Holder for an action camera on a quadcopter's gimbal.

- Datum: the pitch axis where it meets the pitch motor's face; x away from the motor, y up, z forward.
- Motor face: 25 mm across, four M2 threads on an 8 mm square. The screws' flat heads are 0.6 mm high.
- Camera: 59 (x) x 41 (y) x 21 mm (z), 75 g, with its middle at (31.6, 0, 0), so that it balances.
- A rubber band, 6 mm wide, crosses the front at x = 28.5, beside the lens, and presses the camera back with 14 N.
- A gyro board, 22 x 10 mm, is taped behind at (14, -3.5).
- Turns from 90° down to 30° up; stay within 26 mm of the axis.
- Hardest climb: twice the camera's weight.
- Users change the camera by hand. 10,000 a year.

I fold the whole holder from one piece of 1.5 mm 5052-H32 aluminium in a progressive die: a back, a cheek for the motor and three claws.

The cheek is 1.5 mm thick and the screw heads add 0.6 mm, so the camera's end rests on them at x = 2.1 and its middle comes out at 31.6. One claw above and two below stand 41.4 mm apart inside, 0.4 mm more than the camera. The bends have an inside radius of 1.5 mm, so the camera lies flat on the back only if its rear edges are rounded by as much; square edges would hold it about 0.75 mm off. The claws reach only halfway along its depth, so it stands proud and stretches the band. The outer lower claw is wide enough to carry the band as well.

In flight, looking straight down is the worst case, because the back then bends through its thickness. Beside the cheek it is 11.5 mm wide, a modulus of 4.3 mm³; 1.5 N at 26 mm makes about 9 MPa, far below yield. A hand that pulls the band off loads it harder: 20 N at the same place makes about 120 MPa, still below the 160 MPa that H32 sheet bears before it yields. So I can cut two windows further out to save weight, and keep the strip behind the gyro board whole.

The part in CadQuery (millimetres):

```python
"""Cradle. Seen from the front: x runs away from the motor, y up, and z forward from the back of the frame. The brief's datum lies at (-19.5, 0, 12) here."""

import math
import cadquery as cq

M2_CLEAR = 2.3
GIMBAL_HOLES = [(x, y) for x in (-4, 4) for y in (-4, 4)]
PITCH_FACE = 19.5  # from the origin, which lies on the gimbal's roll axis, to the motor's face
MOTOR_FACE_HOLES = [(x, y, M2_CLEAR) for x, y in GIMBAL_HOLES] + [(0, 0, 3)]
CAMERA = (59, 41, 21)
CRADLE_T = 1.5
CLAW_W = 7
CHEEK_W = 16
CRADLE_BACK, CHEEK_X, CLAW_Y = CRADLE_T + CAMERA[2] / 2, 2 * CRADLE_T - PITCH_FACE, CAMERA[1] / 2 + 0.2 - CRADLE_T
STRAP_X = 9
HOOK_X = -9
CLAW_L = 9
CLAW_IN, CLAW_OUT, CRADLE_END = STRAP_X - CLAW_W / 2, STRAP_X + CLAW_W / 2, 21
CHEEK = [(0, -CHEEK_W / 2), (17.5, -CHEEK_W / 2, 4), (17.5, CHEEK_W / 2, 4), (0, CHEEK_W / 2)]
CLAW, WIDE_CLAW = ([(0, -w / 2), (CLAW_L, -w / 2, 1.5), (CLAW_L, w / 2, 1.5), (0, w / 2)] for w in (CLAW_W, CRADLE_END - CLAW_IN))  # the outer claw is wide enough to carry the strap too
CRADLE_EDGES = [  # the back's outline from each flange to the next, and that flange: its root, the way it leaves, its outline
    ([(HOOK_X - CLAW_W / 2, -CHEEK_W / 2, 2)], (HOOK_X, -CLAW_Y), (0, -1), CLAW),
    ([(HOOK_X + CLAW_W / 2, -9, 2), (CLAW_IN, -9, 2)], ((CLAW_IN + CRADLE_END) / 2, -CLAW_Y), (0, -1), WIDE_CLAW),
    ([(CRADLE_END, 7, 3), (15.5, CLAW_Y - 1.6, 2), (CLAW_OUT, CLAW_Y - 1.6, 0.8)], (STRAP_X, CLAW_Y), (0, 1), CLAW),
    ([(CLAW_IN, 16, 2), (-5, 3.5, 2), (CHEEK_X + 4.5, 3.5, 2), (CHEEK_X + 1.5, CHEEK_W / 2, 1)], (CHEEK_X, 0), (-1, 0), CHEEK)]
CRADLE_WINDOWS = [[(18.5, 2, 1), (18.5, 6.5, 2), (14, 15, 0.8), (12, 15, 0.8), (12, 2, 1)], [(7, 2, 0.8), (7, 14, 0.8), (-3, 2, 0.8)]]


def outline(sketch, corners):
    """A closed wire through corners (x, y) or (x, y, radius)."""
    for i, corner in enumerate(corners):
        before, after = corners[i - 1], corners[(i + 1) % len(corners)]
        p = cq.Vector(*corner[:2])
        a, b = ((cq.Vector(*q[:2]) - p).normalized() for q in (before, after))
        r, half = corner[2] if len(corner) > 2 else 0, a.getAngle(b) / 2
        start, end = (p + v * (r / math.tan(half)) for v in (a, b))
        sketch = sketch.lineTo(start.x, start.y) if i else sketch.moveTo(start.x, start.y)
        if r:
            middle = p + (a + b).normalized() * (r / math.sin(half) - r)
            sketch = sketch.threePointArc((middle.x, middle.y), (end.x, end.y))
    return sketch.close()


def bent(root, way, width, thickness):
    """A bend, one thickness in radius, that starts at the root and folds up; and the plane of what follows it."""
    (x, y), (dx, dy) = root, way
    bend = (
        cq.Workplane(cq.Plane(origin=(x, y, 0), xDir=(-dy, dx, 0), normal=(dx, dy, 0)))
        .center(0, thickness / 2)
        .rect(width, thickness)
        .revolve(90, (0, 1.5 * thickness), (-1, 1.5 * thickness))
    )
    reach = 2 * thickness
    return bend, cq.Plane(origin=(x + reach * dx, y + reach * dy, reach), xDir=(0, 0, 1), normal=(-dx, -dy, 0))


def flat(corners, thickness, holes=(), windows=(), plane="XY"):
    """A plate with round holes (x, y, d) and windows."""
    sketch = outline(cq.Workplane(plane), corners)
    for x, y, d in holes:
        sketch = sketch.moveTo(x, y).circle(d / 2)
    for window in windows:
        sketch = outline(sketch, window)
    return sketch.extrude(thickness)


def cheek_holes():
    return [(CRADLE_BACK - 2 * CRADLE_T + x, y, d) for x, y, d in MOTOR_FACE_HOLES]


back, flanges = [], []
for corners, root, way, shape in CRADLE_EDGES:
    back += corners + [(root[0] - y * way[1], root[1] + y * way[0]) for _, y in (shape[0], shape[-1])]
    bend, beyond = bent(root, way, 2 * shape[-1][1], CRADLE_T)
    flanges += [bend, flat(shape, CRADLE_T, cheek_holes() if shape is CHEEK else (), plane=beyond)]

cradle = flat(back, CRADLE_T, windows=CRADLE_WINDOWS)
for flange in flanges:
    cradle = cradle.union(flange)

result = cradle
```
